Give a small floor robot its grip. The tyre goes on an ABS wheel whose rim is 16 mm wide and 52.6 mm across in the middle, falling to 52.3 mm at its edges. A rib 2 mm wide and 0.9 mm high runs round the middle of the rim. The axle stands 30 mm above the floor.

Each wheel carries up to 10 N. The robot drives on tiles, wood and low rugs, sometimes damp, and has to climb a 5 mm rug edge without a run-up. At that edge the contact leans by 34 degrees, so the tyre needs a friction of about 0.66. It must not mark the floor, turn on the rim or come off in tight turns. 100,000 a year.

A friction of 0.66 rules out a hard tread, so I choose TPE. It is injected over the finished wheel, which saves fitting and glue. The rim's rib holds it sideways; only the bond keeps it from turning, so that needs a test.

The axle height fixes the outside at 60 mm. That leaves 3.7 mm of rubber over the rim and 2.8 mm over the rib.

For rug edges the tread has two rows of 24 notches, each 2.6 mm wide and 1.5 mm deep. Over the rib 1.3 mm remains under a notch. The rows are staggered by half a pitch, so when a notch of one row meets the floor, the other row stands on full rubber and the wheel runs quietly. The mould parts between the rows, where each half can form its own notches and pull off sideways. The outer edges are bevelled by 0.8 mm.

The model, in build123d:

```python
"""Tyre."""

import functools
import math
from build123d import *

DRAFT = 1
WHEEL_R = 30
WHEEL_W = 16
RIM_D = 52.6
TREADS = 24
SIDES = (1, -1)


def tan(degrees):
    return math.tan(math.radians(degrees))


def polar(r, degrees, about=(0, 0)):
    return (about[0] + r * math.cos(math.radians(degrees)), about[1] + r * math.sin(math.radians(degrees)))


def rects(w, l, spots=((0, 0),), r=0, turn=0):
    with BuildSketch() as sketch:
        with Locations(*spots):
            RectangleRounded(w, l, r, rotation=turn) if r else Rectangle(w, l, rotation=turn)
    return sketch.sketch


def outline(*corners):
    """A polygon. A corner with a third number is rounded by that radius."""
    with BuildSketch() as sketch:
        Polygon(*[corner[:2] for corner in corners], align=None)
        for x, y, r in (corner for corner in corners if len(corner) == 3):
            fillet(sketch.vertices().sort_by_distance((x, y, 0))[0], r)
    return sketch.sketch


def prism(sketch, z0, z1, draft=0, mode=Mode.ADD, plane=Plane.XY, r=0):
    """Extrudes a sketch from z0 to z1. It has its true size at z0, and narrows by the draft; r rounds its edges at z1."""
    solids = []
    for face in sketch.faces():
        face = face if face.normal_at().Z > 0 else -face
        solid = extrude(face, abs(z1 - z0), taper=draft, mode=Mode.PRIVATE).solid()
        if r:
            solid = solid.fillet(r, solid.edges().group_by(Axis.Z)[-1])
        solids.append(plane * Pos(0, 0, z0) * (solid if z1 > z0 else solid.mirror(Plane.XY)))
    return add(solids, mode=mode)


def turned(*corners, at=(0, 0), mode=Mode.ADD):
    """Revolves a profile of (radius, z) about a vertical axis."""
    return revolve(Pos(*at) * (Plane.XZ * outline(*corners)), Axis((*at, 0), (0, 0, 1)), mode=mode)


CUT = Mode.SUBTRACT


def rim_section():
    """The outside of the wheel's rim, with the rib that keys the tyre."""
    edge = RIM_D / 2 - WHEEL_W / 2 * tan(DRAFT)
    half = [(edge, WHEEL_W / 2), (RIM_D / 2, 1, 0.4), (RIM_D / 2 + 0.9, 1)]
    return half + [(r, -z, *rounded) for r, z, *rounded in half[::-1]]


@functools.cache
def make_tyre():
    half = WHEEL_W / 2
    with BuildPart() as tyre:
        turned(*rim_section(), (WHEEL_R - 0.8, -half), (WHEEL_R, -half + 0.8), (WHEEL_R, half - 0.8), (WHEEL_R - 0.8, half))
        for way in SIDES:  # staggered tread
            angles = [360 / TREADS * (k + way / 4) for k in range(TREADS)]
            prism(Sketch([rects(3, 2.6, [polar(WHEEL_R, a)], turn=a) for a in angles]), 0, way * half, mode=CUT)
    return tyre.part


result = make_tyre()
```
